- Upper of two plates clamping a racing drone's eight arm roots, and the floor of its electronics bay.
- Datum: plate centre, nose toward −y.
- M5 bolts come up through the roots. Four, at (±13.6, ±32.8), run on into standoffs that stand here on a hexagonal foot, 7 across flats.
- The other four, at (±32.8, ±13.6), end in press nuts: shank 7.05 across and 2.7 long, flange 10 across on top.
- Boards stand on M3 screws from below, on a 30.5 square. Smaller boards on a 20 square should fit too.
- A crashed arm pushes a root up against the plate's edge with 1,150 N.
- Damp, vibration.
- Needed: 400 a year.

The standoffs are the harder case, because their feet support less of the plate than the nut flanges do. From the flat of the foot to the plate's edge is 5.5 mm, and a lobe of radius 9 is 16.6 wide there. In 3 mm plate that gives 1,150 × 5.5 / 25 = 250 N/mm²; in 2 mm it would be about 570, past the yield of 7075-T6. So the plate is 3 mm 7075-T6, routed and anodised.

Holes for the standoff bolts are 5.3, with room to line up. The press nuts get 7.0 holes, 0.05 under their shanks, and the shanks end 0.3 short of the underside, so the roots lie flat. Both board squares are drilled 3.4. There is a 14 mm hole in the middle. No thread is cut in the plate.

The model, in CadQuery:

```python
"""Mid plate."""

from math import atan2, cos, degrees, hypot, radians, sin, sqrt
import cadquery as cq

PLATE_T = 3
BOLT_R = 35.5
M5_HOLE = 5.3
M3_HOLE = 3.4
LOBE_R, NOTCH_R = 9, 15  # the plates' edge round and between the bolts
STACK, STACK_SMALL = 30.5, 20  # standard square board patterns, M3
VENT_D = 14
NUT_HOLE = 7
BOLT_U, BOLT_V = BOLT_R * cos(radians(22.5)), BOLT_R * sin(radians(22.5))
POSTS = [(x, y) for y in (-BOLT_U, BOLT_U) for x in (-BOLT_V, BOLT_V)]  # bolts that end in standoffs
NUTS = [(y, x) for x, y in POSTS]  # bolts that end in press nuts


def polar(r, angle):
    """The point at a radius and an angle in degrees."""
    return r * cos(radians(angle)), r * sin(radians(angle))


def lobed_outline():
    """The outline of the bottom and mid plates: a lobe round each bolt."""
    # Each notch arc is tangent to the lobes on either side of it
    reach = LOBE_R + NOTCH_R
    rise = sqrt(reach**2 - BOLT_V**2)
    notch_center = BOLT_U + rise
    x = BOLT_U + rise * LOBE_R / reach
    y = BOLT_V * NOTCH_R / reach
    joint_r, joint_angle = hypot(x, y), degrees(atan2(y, x))

    outline = cq.Workplane("XY").moveTo(x, -y)
    for angle in range(0, 360, 45):
        outline = outline.threePointArc(
            polar(notch_center - NOTCH_R, angle), polar(joint_r, angle + joint_angle)
        ).threePointArc(
            polar(BOLT_R + LOBE_R, angle + 22.5), polar(joint_r, angle + 45 - joint_angle)
        )
    return outline.close()


result = (
    lobed_outline()
    .extrude(PLATE_T)
    .faces(">Z")
    .workplane(origin=(0, 0, 0))
    .hole(VENT_D)
    .pushPoints(POSTS)
    .hole(M5_HOLE)
    .pushPoints(NUTS)
    .hole(NUT_HOLE)
    .rarray(STACK, STACK, 2, 2)
    .hole(M3_HOLE)
    .rarray(STACK_SMALL, STACK_SMALL, 2, 2)
    .hole(M3_HOLE)
)
```
